- Passes a hydraulic cylinder's push into the saddle of a coil car: 123 kN, and 79 kN of pull if the saddle sticks.
- Datum: the rod's axis and its end shoulder, diameter 75.
- Under the shoulder lies a stack of washers 25 high: two of 68 outside, and a thrust washer 48 × 74 × 2 at the bottom.
- The rod's spigot, 36 in diameter and 43.7 long, goes on through. An M24 screw clamps a washer 60 × 8 on its end. The rod must keep 0.7 of end play and be free to shift 3 mm sideways.
- The load goes to two long walls, inner faces 390 apart, to which the part is joined for good.
- Room: 20 mm from the shoulder toward the cylinder, 80 the other way, 300 along the walls.
- Two ribs 25 thick stand in that room, midway between the walls, one at each end of the part, and are welded to it. Their slots take its ends: they reach 128 from the axis, and from 5.5 on the cylinder's side of the shoulder to 45 on the other. Beyond the slots the ribs come within 90 of the axis on the cylinder's side and within 36 on the other.
- Greased, in a dusty pit. Twelve a year.

This is a short, thick beam between two walls. With 123 kN in the middle of a 390 span the moment is 12 kN m. A plate 255 long and 50 thick, less its holes, sees about 160 MPa, so S355 has a margin of about two.

The blank is plasma-cut and welded in before the pocket is milled, so welding can't distort the seat. The pocket is 75 across and 30 deep and centres the thrust washer. A recess of 90, 7 deep, keeps the rod's shoulder free to move. The hole of 44 leaves 4 mm round the spigot.

The floor must be 43.7 − 0.7 − 25 = 18 thick. The back is therefore spot-faced 2 deep, so that no raw plate surface sets the end play. Shear round the floor, at the edge of the spot face of 68, is 123,000/(π × 68 × 18) = 32 MPa.

The part in FreeCAD (millimetres):

```python
"""Rod seat. z = 0 is the plate's back, and +z points to the cylinder; the rod's axis is x = y = 0, its shoulder lies at z = 45.
ROD_SEAT_TOP, ROD_Z and ROD_POCKET_Z are heights in the saddle, where the plate's back is at 120."""

import FreeCAD as App
import Part
from FreeCAD import Vector

SADDLE_W = 450
WALL_T = 30
POCKET_Y = SADDLE_W / 2 - WALL_T
ROD_SEAT_L, ROD_SEAT_TOP = 255, 170
ROD_SEAT_T = 50  # it carries the cylinder's full push to the long walls
ROD_RECESS_D, ROD_RECESS_DEPTH, ROD_Z = 90, 7, 165
BALL_STACK = 23
THRUST_WASHER, ROD_POCKET_D, ROD_HOLE_D = (48, 74, 2), 75, 44  # ISO 6525
ROD_POCKET_Z = ROD_Z - BALL_STACK - THRUST_WASHER[2]
ROD_BACK_D, ROD_BACK_DEPTH = 68, 2  # spot face for the screw's washer, so that no raw plate sets the rod's end play

seat = Part.makeBox(ROD_SEAT_L, 2 * POCKET_Y, ROD_SEAT_T, Vector(-ROD_SEAT_L / 2, -POCKET_Y, 0))

top = Vector(0, 0, ROD_SEAT_T)
down = Vector(0, 0, -1)
seat = seat.cut(Part.makeCylinder(ROD_HOLE_D / 2, ROD_SEAT_T, top, down))
seat = seat.cut(Part.makeCylinder(ROD_POCKET_D / 2, ROD_SEAT_TOP - ROD_POCKET_Z, top, down))
seat = seat.cut(Part.makeCylinder(ROD_RECESS_D / 2, ROD_RECESS_DEPTH, top, down))
seat = seat.cut(Part.makeCylinder(ROD_BACK_D / 2, ROD_BACK_DEPTH))

result = seat.removeSplitter()
Part.show(result)
```
